- Job: carry the charging contact at the rear of a driverless truck, and shield its ends when the truck docks askew.
- Datum: midway between the contact's two screws, on the skirt's outer face; x points outward, z up.
- Skirt: 10 mm steel, curved outward to a 1,600 mm radius in plan. A scanner's slot begins at z = 32 and must stay open; the contact's two leads also pass through it, to the contact's back.
- Contact: base 150 wide, 12 thick and 82 high, from z = -30 to 52, held by M6 x 18 screws at y = ±62. Its copper faces, from z = -15 to 25, stand 58 in front of its back and must meet the dock first.
- Ground clearance ends at z = -31.
- Dry indoor use, with occasional scrapes.
- 120 a year.

The contact needs a flat seat on a curved skirt and a wall at each end. One folded U gives both, so I laser-cut and bend it from 6 mm S235 and weld it to the skirt.

- The inside is 168 mm wide, which leaves 9 mm beside the contact. The 8 mm inside bends fit in that gap.
- The walls reach x = 58. The copper faces lie at 6 + 58 = 64, so they stand 6 mm proud and touch the dock first.
- The height is 60 mm, from z = -30 to 30. That stays under the scanner's slot and above the clearance line. The walls cover the copper's full height, but leave the top 22 mm of the base's ends bare. Taller walls would close more of the slot than the base already does. A dock with upright faces can't reach the bare ends, as the walls stop it 58 - 18 = 40 mm in front of them and 6 + 9 = 15 mm beside them. One that overhangs the walls could, so the dock must have no ledge above z = 30.
- Two M6 threads go through the back. An 18 mm screw passes the 12 mm base and fills the 6 mm thread without pressing on the skirt.

The flat back stands off the curve by 76² / 3,200 = 1.8 mm where its bends begin, which the weld bridges.

The model, in CadQuery:

```python
"""Contact guard."""

import cadquery as cq

SIDES = (-1, 1)  # near, far
CONTACT_HALF = 75
CONTACT_SCREWS = 62
GUARD_T = 6

length, width, radius = 58, 60, 8  # radius is inside the bends

half = CONTACT_HALF + 9 + GUARD_T
inside = (
    cq.Workplane("XY", origin=(GUARD_T, 0, 0))
    .box(length - GUARD_T, 2 * (half - GUARD_T), width, centered=(False, True, True))
    .edges("|Z and <X")
    .fillet(radius)
)
screw_holes = (
    cq.Workplane("YZ")
    .pushPoints([(s * CONTACT_SCREWS, 0) for s in SIDES])
    .circle(6 / 2)
    .extrude(GUARD_T)
)
guard = (
    cq.Workplane("XY")
    .box(length, 2 * half, width, centered=(False, True, True))
    .edges("|Z and <X")
    .fillet(radius + GUARD_T)
    .cut(inside)
    .cut(screw_holes)
)

result = guard
```
